In a pool robot's jet steering, this gear sits on an upright servo shaft and moves two things at once. Datum: the point where the shaft's axis meets the horizontal hood axis; z up, sizes in mm.
- Shaft: 8 across with two flats 6 apart, from z -22.5 to -18, then an M3 screw.
- Hood gear: acetal, a mitre of module 1.5 with 22 teeth to the full circle, face 5. The hood swings 23° each way.
- Sleeve: it pivots on the hood axis and must swing 16° for the hood's 23°. Its tail has an upright slot 4.1 wide, 27 below that axis.
- A fixed bush, 26.8 across, fills the space under the gear up to z -23.
- Stop walls meet it at 24° each way, 13 to 16.5 from the shaft's axis.
- Torque 0.45 N m, 0.9 at peaks, under water.
- 200,000 a year.

One moulding can do both jobs. It needs a stiff arm and should differ from its acetal mate, so I use PBT with 30% glass.

Only a sector works, so I keep six teeth, 98° of the circle. A crank reaches down outside the bush and ends in a 3.8 mm ball in the sleeve's slot, with 0.15 mm of play each side. Its radius follows from the two angles: 27 x tan 16° / sin 23° = 19.8 mm. A ball suits the slot because the slot tilts while the crank turns.

Opposite the ball, a finger 4 mm wide and 3 mm thick meets the stop walls, where 0.9 N m becomes about 60 N. A servo that runs against the stops thus doesn't load the teeth.

The hub is 13 mm across and fits the shaft's flats, with a 1.6 mm web under the screw. The mould parts at the gear's back and through the ball, so it needs no slide.

CAD program (CadQuery, mm):

```python
"""Servo gear."""

from math import acos, atan, cos, pi, radians, sin, sqrt, tan
import cadquery as cq

DRAFT = 1
FINE_DRAFT = 0.6
SHUT_DRAFT = 3  # of edges along which the mould's halves shut on each other
M3_CORED = 3.3
PIVOT_Z = 124
HOOD_TILT = 23
SLEEVE_TILT = 16
BUSH_R = 13.4
BALL_D = 3.8
BALL_DROP = 27
CRANK_R = BALL_DROP * tan(radians(SLEEVE_TILT)) / sin(radians(HOOD_TILT))
BEVEL_M, BEVEL_TEETH, BEVEL_FACE = 1.5, 22, 5
BEVEL_LAND = 1  # the least rim under the roots at the heel
BEVEL_R = BEVEL_M * BEVEL_TEETH / 2
BEVEL_TOE = BEVEL_R - BEVEL_FACE / sqrt(2)
SHAFT_D, SHAFT_FLATS = 8, 6


def lean(height, draft=DRAFT):
    return abs(height) * tan(radians(draft))


def mirrored(half):
    """A whole outline from its half at u > 0."""
    return half + [(-u, v) for u, v in reversed(half)]


def turned(corners):
    """A revolve of (radius, height) corners about z."""
    return cq.Workplane("XZ").polyline(corners).close().revolve(360, (0, 0, 0), (0, 1, 0))


def tooth_flank(module, teeth, backlash, root):
    """(radius, half angle) from the root to the tip of a 20 degree involute tooth."""
    pitch, pressure = module * teeth / 2, radians(20)
    base, tip = pitch * cos(pressure), pitch + module
    involute = lambda r: tan(acos(min(base / r, 1))) - acos(min(base / r, 1))
    half = (module * pi / 2 - backlash) / (2 * pitch) + involute(pitch)
    start = max(base, pitch - root)
    return [(r, half - involute(r)) for r in (start + (tip - start) * k / 4 for k in range(5))]


def bevel_tooth(turn):
    """A straight tooth of the mitre pair, about z with the apex at the origin and the heel's pitch circle BEVEL_R below it."""
    cone, virtual = BEVEL_R * sqrt(2), BEVEL_TEETH * sqrt(2)
    flank = [(r * sin(a), r * cos(a) - cone) for r, a in tooth_flank(BEVEL_M, virtual, 0.15, 1.25 * BEVEL_M)]
    form = mirrored([(flank[0][0], -2.4), *flank])
    heel = cq.Plane(origin=(BEVEL_R, 0, -BEVEL_R), xDir=(0, 1, 0), normal=(1, 0, -1))
    sections = [
        cq.Wire.makePolygon([heel.toWorldCoords(p) * size for p in form], close=True)
        for size in (1.2, 1 - (BEVEL_FACE + 2) / cone)
    ]
    return cq.Workplane(obj=cq.Solid.makeLoft(sections, True)).rotate((0, 0, 0), (0, 0, 1), turn)


def bevel_sector(teeth, back):
    """A toothed sector centred on +x, on a rim that reaches back to z = back."""
    step, toe, heel = 360 / BEVEL_TEETH, BEVEL_TOE, BEVEL_R + 0.6
    root = tan(radians(45) + atan(1.25 * BEVEL_M / (BEVEL_R * sqrt(2))))
    half, foot = radians(step * teeth / 2), min(heel + 0.5, -(back + BEVEL_LAND) / root)  # the root cone ends at foot, beyond the mate's tips
    sector = turned([(toe - 1, back), (heel + 1, back), (heel + 1, -foot * root), (foot, -foot * root), (toe - 1, -(toe - 1) * root)])
    for k in range(teeth):
        sector = sector.union(bevel_tooth(step * (k - (teeth - 1) / 2)))
    ring = turned([(toe - 0.1, back), (heel + 0.1, back), (heel - 0.05, -8), (toe + 0.1, -8)])
    wedge = (
        cq.Workplane("XY", origin=(0, 0, back))
        .polyline([(0, 0), (30 * cos(half), -30 * sin(half)), (30, 0), (30 * cos(half), 30 * sin(half))])
        .close()
        .extrude(-8 - back, taper=DRAFT)
    )
    return sector.intersect(ring).intersect(wedge)


HOOD_SHAFT_TOP, HOOD_FLATS_Z, GEAR_WEB = 106, 101.5, 1.6
SERVO_GEAR_BACK = HOOD_FLATS_Z - PIVOT_Z
FINGER_W, FINGER_R, STOP_R = 4, 17, 15
CRANK_W, CRANK_NECK = 5, 2.4


def over_ball():
    """The room that the mould needs to reach the top of the crank's ball."""
    u0, u1, width = BEVEL_R + 0.4, CRANK_R + BALL_D, CRANK_W + 0.2
    flare = lean(BALL_DROP + SERVO_GEAR_BACK, SHUT_DRAFT)
    top = flare + lean(SERVO_GEAR_BACK, FINE_DRAFT)
    return (
        cq.Workplane("XY", origin=((u0 + u1) / 2, 0, -BALL_DROP))
        .rect(u1 - u0, width)
        .workplane(offset=BALL_DROP + SERVO_GEAR_BACK)
        .rect(u1 - u0 + 2 * flare, width + 2 * flare)
        .workplane(offset=-SERVO_GEAR_BACK)
        .rect(u1 - u0 + 2 * top, width + 2 * top)
        .loft(ruled=True)
    )


def make_servo_gear():
    """Its origin is the apex of the pair; z runs up the servo shaft, and x points at the hood."""
    back, floor = SERVO_GEAR_BACK, HOOD_SHAFT_TOP - PIVOT_Z
    hub_top = floor + GEAR_WEB
    hub_tip = 13 / 2 - lean(hub_top - back)
    hub = turned([(0, back), (13 / 2, back), (hub_tip, hub_top - 0.5), (hub_tip - 0.5, hub_top), (0, hub_top)])
    web = (
        cq.Workplane("XY", origin=(0, 0, back))
        .polyline([(0, 0), (9.2, -10.4), (13.5, -4), (13.5, 4), (9.2, 10.4)])
        .close()
        .extrude(2.2, taper=DRAFT)
    )

    side, neck_v, tip_r, root_r = FINGER_W / 2, STOP_R - 2.5, 0.5, 3
    splay = atan((4.5 - side) / (neck_v - 4))
    run = root_r * tan(splay / 2)
    flare_u, flare_v = side + run * sin(splay), neck_v - run * cos(splay)
    finger = (
        cq.Workplane(cq.Plane(origin=(0, 0, back), xDir=(0, 1, 0), normal=(0, 0, 1)))
        .moveTo(4.5, 4)
        .lineTo(flare_u, flare_v)
        .tangentArcPoint((side, neck_v + run), relative=False)
        .lineTo(side, FINGER_R - tip_r)
        .tangentArcPoint((side - tip_r, FINGER_R), relative=False)
        .lineTo(tip_r - side, FINGER_R)
        .tangentArcPoint((-side, FINGER_R - tip_r), relative=False)
        .lineTo(-side, neck_v + run)
        .tangentArcPoint((-flare_u, flare_v), relative=False)
        .lineTo(-4.5, 4)
        .close()
        .extrude(3, taper=DRAFT)
    )

    # The crank reaches down past the bush; its ball swings the sleeve 16 degrees for the hood's 23
    u0, u1 = BUSH_R + 0.5, BEVEL_R + 0.5
    crank_top, crank_end = back + 0.05, -BALL_DROP - CRANK_NECK / 2 - 0.3
    inset = lean(crank_end - crank_top)
    crank = (
        cq.Workplane("XY", origin=((u0 + u1) / 2, 0, crank_top))
        .rect(u1 - u0, CRANK_W)
        .workplane(offset=crank_end - crank_top)
        .rect(u1 - u0 - 2 * inset, CRANK_W - 2 * inset)
        .loft(ruled=True)
    )
    neck = (
        cq.Workplane("YZ", origin=(BEVEL_R - 1, 0, -BALL_DROP))
        .circle(CRANK_NECK / 2)
        .extrude(CRANK_R - BEVEL_R + 1)
    )
    ball = cq.Workplane("XY", origin=(CRANK_R, 0, -BALL_DROP)).sphere(BALL_D / 2)

    socket_r = (SHAFT_D + 0.15) / 2
    socket = turned(
        [(0, back), (socket_r, back), (socket_r - lean(floor - back, FINE_DRAFT), floor), (0, floor)]
    ).intersect(cq.Workplane("XY").box(16, SHAFT_FLATS + 0.08, 100))
    screw = turned([(0, hub_top), (M3_CORED / 2, hub_top), (M3_CORED / 2 - lean(GEAR_WEB), floor), (0, floor)])

    return (
        bevel_sector(6, back)
        .union(hub)
        .union(web)
        .union(finger)
        .union(crank)
        .cut(over_ball())
        .union(neck)
        .union(ball)
        .cut(socket)
        .cut(screw)
    )


result = make_servo_gear()
```
